On the front cover of a powered leg, a blue line of light on each side shows that the leg is switched on. Design the window that covers the light and spreads it. People standing beside the wearer should see it as well.

The cover has a pocket 64.3 mm long, 7.8 mm wide and nominally 3 mm deep, with corner radii of 3.4 mm. Its floor is flat but the cover is crowned lengthwise, so the pocket is about 3.6 mm deep in the middle, 2.4 mm at the lower end and 2.2 mm at the upper end. Its floor is open over 52 × 5.6 mm. The light is an LED strip of 50 × 5 mm and 0.3 W, which needs a flat to lie on, facing out through that opening. Trousers and hands brush over the outside, so it must not catch.

There is no load beyond an occasional knock, indoors. We need 20 a year.

Twenty small pieces do not pay for a mould, so they are printed in translucent resin.

The outline is 64 × 7.5 mm with 3.3 mm corners. That leaves 0.15 mm all round in the pocket, for glue and for the printer's scatter. The back is flat and rests on the pocket's rim, and the LED strip is glued to it through the opening.

The lens is 4.5 mm thick: 3 mm for the pocket's nominal depth and 1.5 mm to stand proud. On the crowned cover it stands about 0.9 mm proud in the middle and up to 2.3 mm at the ends. Light can leave through that raised edge, which makes the line visible from the side. The edge is rounded by 2.5 mm. The rounding starts 2 mm above the back, below the cover's surface all along the pocket. A rounding of 1.5 mm would be too little at the ends: up to 0.8 mm of upright side would be left there between the rounding and the cover, and cloth could catch on it. In the middle, where the pocket is deepest, the larger rounding leaves a groove about 0.7 mm wide beside the lens, which is filled with glue.

The part in FreeCAD (millimetres):

```python
"""Light strip lens."""

import FreeCAD as App
import Part
from FreeCAD import Vector

STRIP_L = 64
STRIP_B = 7.5

LENS_DEPTH = 3

lens = Part.makeBox(STRIP_L, STRIP_B, LENS_DEPTH + 1.5, Vector(-STRIP_L / 2, -STRIP_B / 2, -LENS_DEPTH))
lens = lens.makeFillet(3.3, [e for e in lens.Edges if e.BoundBox.ZLength > 1])
top = [e for e in lens.Edges if e.CenterOfMass.z > 1.5 - 1e-4]
lens = lens.makeFillet(2.5, top)  # starts below the cover's surface, even at the pocket's shallow ends

result = lens
Part.show(result)
```
